A bundle of cables and air hoses, 15.2 mm thick, passes through the middle of a robot's forearm reducer, and this piece keeps it off the reducer's input shaft, which spins round it at up to 5,100 rpm. Measured back from the reducer's output face, the shaft, which carries a pulley, has a 19 mm bore that ends at 46.5 mm, and a motor plate with a 20 mm wide gap stands between 50.5 and 53.5 mm; the output itself has a recess 42.2 mm across and 2 mm deep, closed by the wrist housing, and turns 185° each way while the bundle twists. Just past the recess, a rubber bush in the wrist housing grips the bundle, so that it turns with the output there; behind the motor plate the bundle comes up in a bend. The surroundings are dry, there is no load but rubbing, and the yearly need is 3,000.

Between a 15.2 mm bundle and a 19 mm spinning bore there is 1.9 mm on each side. The tube uses it as 0.4 mm of play round the bundle, a 1 mm wall and 0.5 mm of air to the shaft. That makes it 16 mm inside and 18 outside.

Acetal slides well against cable sleeves and machines cleanly at a 1 mm wall, so it is turned from rod without a mould.

A 42 × 2 mm flange fills the recess and is trapped there when the wrist housing goes on, so no screws are needed. The tube is 55.5 mm long. It ends 2 mm behind the motor plate, so the bundle never touches a cut steel edge. At the flange the bore opens by 1.5 mm all round, but there the bundle is gripped and turns with the tube. It bends and twists against the tube at the rear end, where the edges of a mere 0.3 mm chamfer could chafe the sleeves and hoses. That inner edge is therefore rounded to a radius of 0.7 mm, which is all that the 1 mm wall has room for beside the 0.3 mm chamfer outside.

The part in build123d (millimetres):

```python
"""A4 cable tube."""

from build123d import *

CABLE_TUBE = {"A1": (25, 22, 73, 44), "A4": (18, 16, 55.5, 42)}  # outside, bore, length, flange


def spun(outline):
    """Turns an outline of (diameter, z) about z, in the part that is being built. An arc closes it, inward from its last point."""
    points = [(d / 2, z) for d, z in outline]
    with BuildSketch(Plane.XZ) as section:
        with BuildLine():
            Polyline(*points)
            TangentArc(points[-1], points[0], tangent=(-1, 0))
        make_face()
    revolve(section.sketch, Axis.Z)


def tube_outline(axis):
    d, bore, length, flange = CABLE_TUBE[axis]
    rounding = (d - bore) / 2 - 0.3  # of the rear mouth, where the bundle bends: all the wall but the chamfer outside
    return [(bore, length - rounding), (bore, 1.5), (bore + 3, 0), (flange, 0), (flange, 2), (d, 2), (d, length - 0.3),
            (d - 0.6, length)]


with BuildPart() as part:
    spun(tube_outline("A4"))

result = part.part
```
